The front of a small floor robot rests on one swivelling caster. This is its wheel; lengths are from the wheel's axis and mid-plane.
- The floor is 11.5 mm below the axis.
- A steel pin, 2 mm across and 28 mm long, turns with the wheel. It is knurled over its middle 10 mm, and its ends run in the fork.
- The fork's pocket is 20.6 mm wide at the axis. It ends 12.3 mm ahead of the axis and 12.5 mm above it.
- Load: 10 N in normal running, 23 N for a moment when the robot comes off a door sill.
- It rolls at up to 0.3 m/s, and swivels under load when the robot turns on the spot.
- Wet hard floors, grit and hair; it must not scratch.
- 100,000 a year.

The wheel has to roll and also twist on the spot. I make it a barrel: 23 mm across in the middle, falling to 17.8 mm at the rim's edges. It then touches the floor near its mid-plane, where twisting drags it least.

Acetal is smooth, wears well and takes up little water. The wheel is injection moulded and parted on the crown, so both sides can be cored out. That leaves a 1.6 mm web between rim and hub instead of a solid lump that would sink.

The hub is 20 mm long and leaves about 0.3 mm to the fork on each side. Its bore is 1.96 mm over the middle 10 mm, where it grips the knurled pin. Outside that it opens to 2.7 mm and more, so the pin enters freely and is pressed only over its seat.

The part in CadQuery (millimetres):

```python
"""Caster wheel."""

import cadquery as cq

PIN_TIGHT = 1.96
CASTER_R = 11.5
CASTER_W = 20
CASTER_SEAT = 10

half = CASTER_W / 2
side = [(8.1, half - 0.5), (8, 0.8), (2.8, 0.8), (2.6, half), (1.45, half), (1.35, CASTER_SEAT / 2 + 0.4), (PIN_TIGHT / 2, CASTER_SEAT / 2)]

wheel = (
    cq.Workplane("XZ")
    .moveTo(8.9, -half + 0.5)
    .threePointArc((CASTER_R, 0), (8.9, half - 0.5))
    .polyline(side + [(r, -z) for r, z in side[::-1]], includeCurrent=True)
    .close()
    .revolve(360, (0, 0), (0, 1))
)

result = wheel
```
